A finger linkage on a hand exoskeleton has a free hinge whose tongue is caught between a fixed half and this removable one. Twenty a year.

Origin on the hinge's axis, y along it; mm.

- The fixed half's outline runs from x = −15 to 6.5 and z = −7 to 7. At x = −15 a wall of it stands beside this part, up to y = 7 and z = ±5.5. Its flat face at y = 3 reaches only from x = −15 to about −5, where the tongue's room begins. Two 2 mm dowels at (−9, ±4) stand out of it by 2. A pilot hole for a 1.6 screw, 5 deep, is at (−12, 0).
- This side's bearing is 3 × 7 × 3 and lies from y = 4 to 7. A steel bush between the inner rings, with a 5.1 mm collar from the tongue to y = 3.5, fixes that position, and a screw clamps the rings onto it from outside. The other bearing already sits against a shoulder.
- The clamping must not load the balls.
- The tongue's side is at y = 2.5.
- The hinge carries up to 5.6 N.
- It must come off and go back without losing the bearings' alignment.

Alignment is the whole task, so the seat and the dowel holes get the accuracy and the rest is a plain ABS print. It is printed on its inner face; then the seat is bored to 6.98 mm for a light press fit, and the dowel holes are reamed in a jig that stands in it.

The cheek is 4 mm thick and follows the fixed half's outline, except at its back edge. That lies at x = −14.7, 0.3 mm clear of the wall at x = −15. Without the gap, a print that is slightly too long would bind there before the dowels could place it. The seat's floor lies 3.3 mm under the outer face, for a 3 mm bearing. Since the other bearing already has a shoulder, a second tight one would pull the rings apart sideways when the stack is clamped. The spare 0.3 mm lets the bush decide, but only if the bearing is set in place. Its press fit (about 3 MPa over 55 mm², at a friction of 0.2) holds the outer ring with some 30 N, which the clamp would otherwise put through the balls. So the bearing is pushed home with the cheek screwed on and the other bearing's inner ring propped: a flat punch moves both rings together until the inner one meets the bush. The 9 mm recess round the seat lets the punch follow. A 5.6 mm opening in the remaining lip clears the inner ring and the bush's collar.

The dowel holes are blind and 2.5 mm deep, 0.5 mm more than the dowels need, so the faces close first. One screw holds the cheek on, with its head in a counterbore 1.5 mm deep.

The model, in CadQuery:

```python
"""Hinge cheek."""

import cadquery as cq

BEARING_OUTER, BEARING_WIDTH = 7, 3  # 683
BEARING_SEAT = BEARING_OUTER - 0.02  # a light press fit in plastic
HINGE_FLOAT = 0.3
DOWEL_D = 2
DOWEL_LEAD = 0.2
DOWEL_HOLE = DOWEL_D + 0.03  # slides dry onto the dowels, which are fast in the fixed half
SMALL_CLEAR = 1.8
SMALL_HEAD_ROOM = 3.3
SMALL_SINK = 1.5
PLAY = 0.3  # between printed faces that pass each other
HINGE_W, HINGE_H, HINGE_NOSE, HINGE_BACK, HINGE_R = 14, 14, 6.5, 15 - PLAY, 2.5  # the back edge clears the fixed half's wall at x = -15
CHEEK_IN = 3
BEARING_LIP_D, BEARING_RECESS_D, BEARING_RECESS = 5.6, 9, 0.5
CHEEK_SCREW_X = -12
CHEEK_DOWELS = [(-9, -4), (-9, 4)]
CHEEK_DOWEL_HOLE_L = 2.5


def dowel_hole(d, depth, lead):
    """A hole along +Y from the origin, with a lead-in at its mouth and a drill's point."""
    return (
        cq.Workplane("XY")
        .polyline([(0, 0), (d / 2 + lead, 0), (d / 2, lead), (d / 2, depth), (0, depth + 0.3 * d)])
        .close()
        .revolve(360, (0, 0), (0, 1))
    )


cheek = (
    cq.Workplane("XZ", origin=(0, CHEEK_IN, 0))
    .center((HINGE_NOSE - HINGE_BACK) / 2, 0)
    .rect(HINGE_NOSE + HINGE_BACK, HINGE_H)
    .extrude(-(HINGE_W / 2 - CHEEK_IN))
    .edges("|Y")
    .fillet(HINGE_R)
)

# the outer face: local x runs along z, local y along x
cheek = (
    cheek.copyWorkplane(cq.Workplane("ZX", origin=(0, HINGE_W / 2, 0)))
    .pushPoints([(0, 0)])
    .cboreHole(BEARING_SEAT, BEARING_RECESS_D, BEARING_RECESS, depth=BEARING_WIDTH + HINGE_FLOAT)
    .pushPoints([(0, 0)])
    .hole(BEARING_LIP_D)
    .pushPoints([(0, CHEEK_SCREW_X)])
    .cboreHole(SMALL_CLEAR, SMALL_HEAD_ROOM, SMALL_SINK)
)

for x, z in CHEEK_DOWELS:
    cheek = cheek.cut(dowel_hole(DOWEL_HOLE, CHEEK_DOWEL_HOLE_L, DOWEL_LEAD).translate((x, CHEEK_IN, z)))

result = cheek
```
